- Joins the two side plates of a robot's shin at the front, so that they work together.
- Datum: front plane of the shin, and height from the knee axis.
- Side plates: 3 mm thick, inner faces 47.3 mm apart. Each has 2.2 mm holes 2 mm behind the front plane, at heights +8, −15 and −43.5.
- The knee servo sweeps a 20.6 mm radius about the knee axis, which lies 26 mm behind the front plane.
- At the end of the ankle's travel, servo lugs 28 mm wide overall come to 2.7 mm behind the front plane, at heights −41 to −45.
- The ankle servo puts up to 5.5 N m of fore-and-aft bending into one side plate. Half of it should reach the other.
- Ten a year, used on dusty artificial grass.

Between the front plane and the knee servo's sweep there are 5.4 mm. A 4 mm plate leaves 1.4 mm of air and still takes an M2 thread in its edge, with 1 mm of metal on each side. I mill it from 6061-T6, which holds such small threads better than soft sheet would.

The plate runs from +14 to −46, so the outer screws are 51.5 mm apart. Passing 2.75 N m across asks 2,750 / 51.5 = 53 N of each, about 26 MPa in an M2.

The screws would hold that, but the plate doesn't pass it on: half of the bending won't reach the other side. The moment twists the plate, whose stiffness even without slots is about 26,000 × (60 × 4³ / 3) / 47.3 = 700,000 N mm/rad, so 2.75 N m needs 3.9 mrad of twist. A side plate, 121 mm between its axes and with 8,700 mm⁴ at its weakest window, bends by only 5,500 × 60.5 / (69,000 × 8,700) = 0.6 mrad under the whole load. About 0.4 N m crosses, and no plate that fits into 5.4 mm would pass half. The side plate on the servo's horn must therefore be reckoned to carry all 5.5 N m alone. At 5,500 × 17 / 8,700 = 11 MPa it can.

The brief's half stays unmet. A deeper link, built out in front of the plane, would come nearer to it, but two equal side plates share evenly only through a rigid one. The choice is the lead engineer's: let the side plate on the horn carry the whole load, which changes no part and is what I advise, or have both a deeper link and a stiffer side plate opposite the horn.

The ankle's lugs would cut into the lower edge. A pocket in the back, 30 mm wide, 7 mm high and 2.5 mm deep, leaves a 1.5 mm skin and 1.2 mm of clearance.

Four slots of 41 × 4.6 mm save about 8 g. They are spaced so that the lower two screw pairs land in solid bars.

CAD program (CadQuery, mm):

```python
"""Shin front. The face on z = 0 is the front; y = 0 is the knee axis."""

import cadquery as cq

LARGE_HORN = 23.5
PITCH = {2: 0.4}
BAR = 4
FORK_PLAY = 0.3
LARGE_CHEEK = LARGE_HORN + FORK_PLAY / 2
LEG_INSIDE = 2 * LARGE_CHEEK
SHIN_TOP = 14
SHIN_FRONT_H = 60
SHIN_SCREWS = (8, -15, -43.5)   # the lower two are tapped into the bars between and under the slots
SLOT_COUNT, SLOT_PITCH, SLOT_W, SLOT_H, SLOT_TOP = 4, 9.7, 41, 4.6, -10
RELIEF_W, RELIEF_H, RELIEF_DEEP = 30, 7, 2.5   # clears the roll servo's lugs at the end of the ankle's range


def drill(body, d, side, depth):
    """Plain holes from their mouths along a direction."""
    holes = (
        cq.Workplane("YZ", origin=(side * LARGE_CHEEK, 0, BAR / 2))
        .pushPoints([(y, 0) for y in SHIN_SCREWS])
        .circle(d / 2)
        .extrude(-side * depth)
    )
    return body.cut(holes)


def tap(body, d, side, depth):
    """Tapped holes; the core of a blind one runs on under the thread."""
    body = drill(body, d, side, depth)
    return drill(body, d - PITCH[d], side, depth + 2 * PITCH[d])


low = SHIN_TOP - SHIN_FRONT_H
front = (
    cq.Workplane("XY")
    .center(0, low + SHIN_FRONT_H / 2)
    .rect(LEG_INSIDE, SHIN_FRONT_H)
    .extrude(BAR)
)
slots = (
    cq.Workplane("XY")
    .pushPoints([(0, SLOT_TOP - k * SLOT_PITCH) for k in range(SLOT_COUNT)])
    .slot2D(SLOT_W, SLOT_H)
    .extrude(BAR)
)
relief = (
    cq.Workplane("XY", origin=(0, low, BAR - RELIEF_DEEP))
    .rect(RELIEF_W, 2 * RELIEF_H)
    .extrude(RELIEF_DEEP)
    .edges("|Z")
    .fillet(2)
)
front = front.cut(slots).cut(relief)
for side in (-1, 1):
    front = tap(front, 2, side, 5.7)

result = front
```
